Each wheel axle of a small robot runs in a unit that is passed out through the body's side wall from inside. This part holds its bearings. Positions in mm from the wall's inner face, outward positive.
- Wall: 4.6 thick, with a 42.3 hole and four holes for M6 × 14 screws put in from outside, at 45° on a 55 circle.
- Two sealed bearings 15 × 32 × 9, from −6 to 3 and from 24 to 33. They must be in line and must not be clamped endways.
- Outboard the turning wheel comes to 37.6; a 23 mm hub end reaches in to 34.
- Inboard a 63 mm pulley flange turns at −12.
- Loads: 700 N belt pull at −27; 160 N wheel load at 55.6, with 110 N sideways at 100 mm radius.
- Splashing water outside. We need 2,000 a year.

The two bearings share one axle, so their seats have to be in line. I turn the part from 6061 bar and bore both seats in one chucking. Anodising protects it from splashes, but a film 15 µm thick also narrows a bore by about 15 µm, and many bearings would then stick in their seats. So 32.01 mm is the seats' size after anodising; for such a film they are bored at about 32.025 mm.

A 42 mm barrel goes through the wall's hole and locates there; its wall is 5 mm thick round the bearings. It ends at 35 mm, 2.6 mm short of the wheel. Inside sits a 68 mm flange, 10 mm thick. That gives the M6 screws about 9.4 mm of thread in aluminium, and stops 2 mm before the pulley.

A 2 mm lip at the outer end stops the bearings from going out. Its 27 mm bore leaves 2 mm all round the hub's end. At the inner end a circlip groove, 33.7 mm across, starts 0.1 mm beyond the bearing, so the pair can float a little and is never pinched. All assembly is from the inner end.

The part in CadQuery (millimetres):

```python
"""Bearing housing."""

import cadquery as cq

BEARING_W = 9
BEARING_AT = (-6, 24)
HOUSING_D, HOUSING_LIP, LIP_D, SEAT_D = 42, 2, 27, 32.01
FLANGE_D, FLANGE_T, FLANGE_PCD = 68, 10, 55
HOUSING_END = BEARING_AT[1] + BEARING_W + HOUSING_LIP
CLIP_GROOVE, CLIP_AT = (33.7, 1.3), BEARING_AT[0] - 0.1  # DIN 472, 32; the bearings float, and are never pinched


def housing_outline():
    barrel, flange = HOUSING_D / 2, FLANGE_D / 2
    return [(barrel - 1, HOUSING_END), (barrel, HOUSING_END - 1), (barrel, 0), (flange - 0.5, 0), (flange, -0.5), (flange, 0.5 - FLANGE_T), (flange - 0.5, -FLANGE_T)]


seat, lip = SEAT_D / 2, HOUSING_END - HOUSING_LIP
housing = (
    cq.Workplane("XZ")
    .polyline([*housing_outline(), (seat + 0.5, -FLANGE_T), (seat, 0.5 - FLANGE_T), (seat, lip), (LIP_D / 2, lip), (LIP_D / 2, HOUSING_END)])
    .close()
    .revolve(360, (0, 0), (0, 1))
)
clip_groove = cq.Workplane("XY", origin=(0, 0, CLIP_AT)).circle(CLIP_GROOVE[0] / 2).extrude(-CLIP_GROOVE[1])
flange_holes = cq.Workplane("XY").polarArray(FLANGE_PCD / 2, 45, 360, 4).circle(6 / 2).extrude(-FLANGE_T)

result = housing.cut(clip_groove).cut(flange_holes)
```
